A small humanoid robot's head turns on a servo whose output disc is fixed to the body, and this bracket is what it is fixed to. Taking the middle of the shoulder frame's flat top as datum, the bracket stands on M2.5 threads 47 mm to each side and 10 mm fore and aft, and presents a level seat 8 mm higher for a 20 mm round collar, centred 3 mm behind the middle, whose four M2 screws on a 14 mm circle come up from below with heads 1.6 mm high. The head weighs about 95 g, a hand that stops it can draw 1.67 N m from the servo, a wall closes the space 19 mm behind the middle, and 500 are needed a year for indoor use.

A level seat 8 mm above a flat top, with screw heads beneath it, calls for a hat section. I laser-cut and bend it from 1 mm aluminium 5052-H32.

The top is 81 mm wide and 36 deep, so it ends 1 mm short of the rear wall. Below it 7 mm stay free, ample for the 1.6 mm screw heads. Four 2.4 mm holes round an 8 mm centre hole match the collar's screws. At 1.67 N m each screw carries 1,670 / (4 x 7) = 60 N, which is 30 MPa of bearing pressure in the sheet.

The feet run out to 52 mm from the middle. A 5 mm screw head at 47 mm then sits 3 mm clear of the bend and still has sheet all round it.

Each side has two opposite bends with only 4 mm of flat between them, so the brake needs a narrow die with a 4 mm opening.

CAD program (build123d, mm):

```python
"""Neck deck. A hat section, drawn upside down: its top's outer face is z = 0, z points down and y forward, and the shoulder frame's top is z = 8."""

from build123d import *

T = 1
BEND_R = 1
SETBACK = T + BEND_R  # from the outer face of a square flange to where its bend starts
CORNER_R = 1.5
M2_HOLE = 2.4
M25_HOLE = 2.9
DISC_PCD = 14
EAR_BORE = 8
TORSO_TOP = 301
DECK_HALF, DECK_W, DECK_TOP, DECK_FOOT, DECK_SCREWS = 40.5, 36, 309, 52, (47, 10)
NECK_Y = 3
BASE = (Align.CENTER, Align.MIN)


def bend_axes(flat, at, toward, angle):
    """The edge where a bend starts, its centre, and the plane of the next flat, with y pointing away from the bend."""
    edge = flat.location * Pos(*at) * Rot(Z=toward - 90)
    pivot = Pos(0, 0, T + BEND_R if angle > 0 else -BEND_R)
    return edge, Plane(edge * pivot), Plane(edge * pivot * Rot(X=angle) * pivot.inverse())


def bend(flat, at, toward, width, angle):
    """Adds a bend at an edge of the sheet that lies on the plane flat, and gives the next flat; a positive angle folds up."""
    edge, hinge, beyond = bend_axes(flat, at, toward, angle)
    section = Face.make_rect(width, T, Plane(edge * Pos(0, 0, T / 2) * Rot(X=90)))
    revolve(section, Axis(hinge.origin, hinge.x_dir if angle > 0 else -hinge.x_dir), abs(angle))
    return beyond


def tab(width, length, radius=CORNER_R):
    """A flange's outline, with its free corners rounded."""
    with BuildSketch(mode=Mode.PRIVATE) as outline:
        Rectangle(width, length, align=BASE)
        fillet(outline.vertices().group_by(Axis.Y)[-1], radius)
    return outline.sketch


def holes(points, diameter=M2_HOLE):
    with Locations(*points):
        Circle(diameter / 2, mode=Mode.SUBTRACT)


def disc_holes(at=(0, 0), start=0):
    """The pattern that meets the collar: a centre hole and four screw holes."""
    with Locations(at):
        Circle(EAR_BORE / 2, mode=Mode.SUBTRACT)
        with PolarLocations(DISC_PCD / 2, 4, start):
            Circle(M2_HOLE / 2, mode=Mode.SUBTRACT)


def mirrored(points):
    return [(s * x, y) for x, y in points for s in (-1, 1)]


leg, foot = DECK_TOP - TORSO_TOP - 2 * SETBACK, DECK_HALF + BEND_R
with BuildPart() as deck:
    with BuildSketch():
        Rectangle(2 * (DECK_HALF - SETBACK), DECK_W)
        disc_holes((0, -NECK_Y))
    extrude(amount=T)
    for s in (-1, 1):
        side = bend(Plane.XY, (s * (DECK_HALF - SETBACK), 0), 90 - s * 90, DECK_W, 90)
        with BuildSketch(side):
            Rectangle(DECK_W, leg, align=BASE)
        extrude(amount=T)
        with BuildSketch(bend(side, (0, leg), 90, DECK_W, -90)):
            add(tab(DECK_W, DECK_FOOT - foot))
            holes(mirrored([(DECK_SCREWS[1], DECK_SCREWS[0] - foot)]), M25_HOLE)
        extrude(amount=T)

result = deck.part
```
